Between a robot's elbow and its wrist fork we need a rigid hollow link, 239 mm from joint face to joint face. Measure from the elbow end.

- Elbow end: reducer output 115 across, with an 80 H7 recess 3 deep and eight M5 × 20 on a 100 circle, 10 mm grip. A ring 74.09 across and 6 thick, which holds a cable sleeve, is pressed in here from −3 to 3.
- A lip seal for an 85 mm shaft runs from 21 to 29.
- A 4 mm gauge pin enters radially at 5, midway between two of the M5 screws and on the side opposite the fork's dowel.
- Fork end: 42 mm bore, six M6 on a 55 circle reaching 15 mm in, a 6 mm dowel at radius 33. A 32 mm grommet grips the wires in the middle.

The link carries 92 N m of bending at rest and 165 N m of twist at peak, and rolls at 450°/s. 300 a year.

Everything but the screw holes is round, so this is turned from hollow aluminium bar, with no pattern to pay for.

Stiffness matters more than strength. At 85 mm outside and 68 inside, the section modulus is 35,600 mm³, and 92 N m causes only 2.6 MPa. The outside diameter is the seal's, so the seal runs on the tube itself; that track must be masked when the tube is painted. Bare aluminium is too soft for it: the lip would wear a groove and leak. So the track is hard-anodised from 18 to 32, 0.05 mm thick, and polished to Ra 0.2 to 0.8. About half of that layer grows outward, so the track is first turned to 84.95 mm. The rest of the tube is masked in the bath, which keeps its fits and threads to size.

The elbow end has a flange 112 × 10 mm for the M5 screws. Its thin spigot is turned to 79.88 mm, because I expect the pressed ring to widen it by about 0.08; it then enters the 80 mm recess with 0.04 to spare. Endwise, a 3 mm spigot would have nothing to spare in a recess 3 deep, and could keep the flange off its face, so the spigot is 2.8 mm long. The ring does stand out 3 mm, so its seat runs on to 3.2, and the ring can slip back by 0.2 as the screws are tightened. At the fork end the bore narrows through a cone and a step to 32 mm. That leaves a solid end 30 mm long for M6 holes 19 mm deep, a seat for the grommet, and a 4 mm pilot for the fork.

The part in CadQuery (millimetres):

```python
"""Forearm tube."""

import math
import cadquery as cq


class Bolts:
    """Socket screws on a joint face: the heads bear at grip above it, the threads lie below it."""

    def __init__(self, d, length, grip, points):
        self.d = d
        self.length = length
        self.grip = grip
        self.points = points

    @property
    def thread_depth(self):
        return math.ceil(self.length - self.grip + 2 * PITCH[self.d])

    @property
    def drill_depth(self):
        return self.thread_depth + 2 * PITCH[self.d]


def polar(r, angle):
    return r * math.cos(math.radians(angle)), r * math.sin(math.radians(angle))


def ring(d, count, start=0):
    return tuple(polar(d / 2, start + 360 * k / count) for k in range(count))


PITCH = {3: 0.5, 4: 0.7, 5: 0.8, 6: 1, 8: 1.25, 10: 1.5, 12: 1.75}
TAP_DRILL = {3: 2.5, 4: 3.3, 5: 4.2, 6: 5, 8: 6.8, 10: 8.5, 12: 10.2}
CLEARANCE = {3: 3.4, 4: 4.5, 5: 5.5, 6: 6.6, 8: 9, 10: 11, 12: 13.5}
FIT = 0.04      # comes off every pilot and slip-fitted shaft
ZERO_D = {"J1": 8, "J2": 8, "J3": 6, "J4": 4, "J5": 6, "J6": 4}
ZERO_DEPTH = 6
J4_ZERO_Z = 5
WAVE_32_OUTPUT_BOLTS = Bolts(5, 20, 10, ring(100, 8, 22.5))
WASHER_RING_T = 5  # steel under the fork screws' heads
TUBE_D, TUBE_L = 85, 239  # the lip seal's track, from 18 to 32, is hard-anodised and polished to this diameter
TUBE_SPIGOT_D, TUBE_SWELL = 80, 0.08  # the sleeve ring, pressed in, widens the thin spigot by this much
TUBE_SPIGOT_R = (TUBE_SPIGOT_D - FIT - TUBE_SWELL) / 2
TUBE_SPIGOT_L, RING_SEAT_Z = 2.8, 3.2  # 0.2 free before the spigot and behind the sleeve ring, so that the flange bears
TUBE_OUT = [(TUBE_SPIGOT_R, -TUBE_SPIGOT_L, 0.5), (TUBE_SPIGOT_R, 0), (56, 0, 0.5), (56, 10, 0.5), (TUBE_D / 2, 10), (TUBE_D / 2, TUBE_L, 1), (20.98, TUBE_L), (20.98, TUBE_L + 4, 0.5)]
TUBE_IN = [(37, -TUBE_SPIGOT_L, 0.5), (37, RING_SEAT_Z), (34, RING_SEAT_Z), (34, TUBE_L - 40), (24, TUBE_L - 30), (16, TUBE_L - 30), (16, TUBE_L + 4, 0.5)]
FORK_WALL = 10
FORK_BOLTS = Bolts(6, 30, FORK_WALL + WASHER_RING_T, ring(55, 6, 30))
DOWEL_D, DOWEL_L, FORK_DOWEL = 6, 12, (33, 0)


def chamfered(outer, inner):
    """The closed profile of a turned piece from its outer and inner line (r, z, chamfer), both from the lower end up."""
    loop, points = [*outer, *inner[::-1]], []
    for k, (r, z, *c) in enumerate(loop):
        if not c:
            points.append((r, z))
            continue
        for j in (k - 1, k + 1):
            way = (cq.Vector(*loop[j % len(loop)][:2]) - cq.Vector(r, z)).normalized()
            points.append((r + c[0] * way.x, z + c[0] * way.y))
    return points


def drills(z, points, d, depth):
    """Drills that reach down from height z."""
    return cq.Workplane("XY", origin=(0, 0, z)).pushPoints(points).circle(d / 2).extrude(-depth)


zero_hole = (
    cq.Workplane("YZ", origin=(-TUBE_OUT[2][0], 0, J4_ZERO_Z))  # in the tube's flange
    .circle(ZERO_D["J4"] / 2)
    .extrude(ZERO_DEPTH)
)

result = (
    cq.Workplane("XZ")
    .polyline(chamfered(TUBE_OUT, TUBE_IN))
    .close()
    .revolve(360, (0, 0), (0, 1))
    .cut(drills(WAVE_32_OUTPUT_BOLTS.grip, WAVE_32_OUTPUT_BOLTS.points, CLEARANCE[WAVE_32_OUTPUT_BOLTS.d], WAVE_32_OUTPUT_BOLTS.grip))
    .cut(drills(TUBE_L, FORK_BOLTS.points, FORK_BOLTS.d, FORK_BOLTS.thread_depth))
    .cut(drills(TUBE_L, FORK_BOLTS.points, TAP_DRILL[FORK_BOLTS.d], FORK_BOLTS.drill_depth))
    .cut(drills(TUBE_L, [FORK_DOWEL], DOWEL_D, DOWEL_L / 2 + 1))
    .cut(zero_hole)
)
```
